One small LED must make a toy robot's eye glow as two rings, one inside the other, round a dark pupil.

Datum: eye centre at y 25.8, z 104.8; x forward.

- LED: 3 mm across, pointing forward on the centre; its board's front is at x 6.5, its 3.8 mm collar ends at x 7.5 and its tip is at x 11.66.
- Face plate: an opening of radius 11.65 with a flat lower lid 10.05 below the centre. The plate's front is at about x 20.9 on the centre, on the surface x = 22.7 − y²/440 − (z−97)²/190.
- Two 2.4 mm pegs on the plate point backward, 14.6 above and 13 below the centre. Their shoulders are at x 15.5, and their heads will be formed at x 14.
- Pupil: a disc 11.1 across and 1 thick, with a 2.4 mm hole through its middle and its back at x 15.5.
- No load but its own weight; 100,000 a year.

Light has to leave a point and arrive as rings, so the eye is a light guide in polycarbonate. Its index of about 1.58 reflects fully beyond 39 degrees, and 45 degree faces therefore act as mirrors without plating.

The LED enters a blind 3.5 mm pocket in a hub that stops 0.5 mm short of its collar. In front of it a 45 degree conical pit throws the beam outward through a 2.5 mm base. A small facet turns part of it forward under the inner ring, and the bevelled rim turns the rest under the outer one.

The rings stand on the base and end flush with the plate: radii 9.2 to 11.6 outside, 5.6 to 7.6 inside. The outer one closes along the flat lid. The pupil drops into the inner ring, and the pit's flat tip sends it a dot of light. Two lugs, 1.5 mm thick, fit over the pegs.

The part in FreeCAD (millimetres):

```python
"""Left eye."""

import FreeCAD as App
import Part
from FreeCAD import Vector
from math import radians, sqrt, tan

DRAFT = 1
BORE_DRAFT = 0.6
PEG_D = 2.4
FACE_X = 26.3
FACE_Z = 97
FACE_BOW = 95
FACE_SWEEP = 220
VISOR_BACK = 3.6
EYE = (25.8, 104.8, 11.6, 9.2, 7.6, 5.6)  # y, z and the four radii of two rings
EYE_LID = 10
EYE_BAR = 1.4
EYE_BACK = 13
EYE_BASE = 14
EYE_FRONT = 15.5
EYE_HUB = (5.6, 8)
EYE_FACET = 0.8
LED_D = 3
LED_HEIGHT = 5.16
BOARD_X = 6.5

y, z, *radii = EYE


def behind_face(depth=0):
    """All that lies more than depth behind the bulging face."""
    reach, arch = 60, ((-1, 1), (0, -1), (1, 1))  # a parabola's three control points
    net = [[Vector(FACE_X - depth - reach ** 2 / 2 * (sag_y / FACE_SWEEP + sag_z / FACE_BOW), u * reach, FACE_Z + v * reach) for v, sag_z in arch] for u, sag_y in arch]
    bulge = Part.BSplineSurface()
    bulge.buildFromPolesMultsKnots(net, [3, 3], [3, 3], [0, 1], [0, 1], False, False, 2, 2)
    return bulge.toShape().extrude(Vector(-50, 0, 0))


def cone(d, x0, x1, draft=BORE_DRAFT):
    """A round post or core pin along x, d across at x0, that narrows toward x1."""
    length = abs(x1 - x0)
    return Part.makeCone(d / 2, d / 2 - length * tan(radians(draft)), length, Vector(x0, y, z), Vector(x1 - x0, 0, 0))


def eye_outline(x, radius, lid):
    """The left eye has a flat lower lid."""
    half = sqrt(radius ** 2 - lid ** 2)
    start, end = Vector(x, y - half, z - lid), Vector(x, y + half, z - lid)
    arc = Part.Arc(start, Vector(x, y, z + radius), end)
    return Part.Wire([arc.toShape(), Part.LineSegment(end, start).toShape()])


def wedge(radius, lid, x0, x1, draft=DRAFT):
    """An eye outline that stands at x0 and narrows toward x1."""
    way = x1 - x0
    inset = abs(way) * tan(radians(draft))
    # All below the sloping lid, with some to spare at both ends
    points = [(x0 - way, -lid - inset), (x1 + way, -lid + 2 * inset), (x1 + way, -40), (x0 - way, -40), (x0 - way, -lid - inset)]
    below = Part.Face(Part.makePolygon([Vector(x, y - 20, z + v) for x, v in points])).extrude(Vector(0, 40, 0))
    return cone(2 * radius, x0, x1, draft).cut(below)


def eye_pad(peg_z, way):
    """A slot from the peg toward the eye, with the peg's hole."""
    r = 5.6 / 2
    low, high = sorted((peg_z, peg_z + 2 * way))
    a, b = Vector(EYE_BASE, y - r, low), Vector(EYE_BASE, y + r, low)
    c, d = Vector(EYE_BASE, y + r, high), Vector(EYE_BASE, y - r, high)
    slot = Part.Wire([
        Part.Arc(a, Vector(EYE_BASE, y, low - r), b).toShape(),
        Part.LineSegment(b, c).toShape(),
        Part.Arc(c, Vector(EYE_BASE, y, high + r), d).toShape(),
        Part.LineSegment(d, a).toShape(),
    ])
    pad = Part.Face(slot).extrude(Vector(EYE_FRONT - EYE_BASE, 0, 0))
    hole = Part.makeCylinder(PEG_D / 2 + 0.1, EYE_FRONT - EYE_BASE + 2, Vector(EYE_BASE - 1, y, peg_z), Vector(1, 0, 0))
    return pad.cut(hole)


(hub_d, hub_end), thick, facet = EYE_HUB, EYE_FRONT - EYE_BACK, (radii[2] + radii[3] - EYE_FACET) / 2

# The two rings, up to the back of the visor
outer = wedge(radii[0], EYE_LID, EYE_FRONT, 24).cut(wedge(radii[1], EYE_LID - EYE_BAR, EYE_FRONT, 24, -DRAFT))
inner = cone(2 * radii[2], EYE_FRONT, 24, DRAFT).cut(cone(2 * radii[3], EYE_FRONT, 24, -DRAFT))
visor = behind_face(VISOR_BACK)
outer = outer.common(visor)
inner = inner.common(visor)

# The base with its bevel, the peg pads and the hub
rim = Part.Face(eye_outline(EYE_FRONT - 0.5, radii[0], EYE_LID)).extrude(Vector(0.5, 0, 0))
bevel = wedge(radii[0], EYE_LID, EYE_FRONT - 0.5, EYE_BACK, 45)
pads = [eye_pad(z + radii[0] + 3, -1), eye_pad(z - EYE_LID - 3, 1)]
hub = cone(hub_d, EYE_BACK, hub_end, DRAFT)
guide = rim.multiFuse([bevel, outer, inner, hub] + pads).removeSplitter()

# The LED's bore and the flared opening
guide = guide.cut(cone(LED_D + 0.5, hub_end, BOARD_X + LED_HEIGHT + 0.25))
guide = guide.cut(cone(0.8 + 2 * thick, EYE_FRONT, EYE_BACK, 45))

# The groove in the back, between two cones that start 1 mm behind it
start, axis = Vector(EYE_BACK - 1, y, z), Vector(1, 0, 0)
groove = Part.makeCone(facet + EYE_FACET + 0.3 + 0.3 / EYE_FACET, facet + EYE_FACET, EYE_FACET + 1, start, axis)
groove = groove.cut(Part.makeCone(facet - 1, facet + EYE_FACET, EYE_FACET + 1, start, axis))
guide = guide.cut(groove)

result = guide.removeSplitter()
Part.show(result)
```
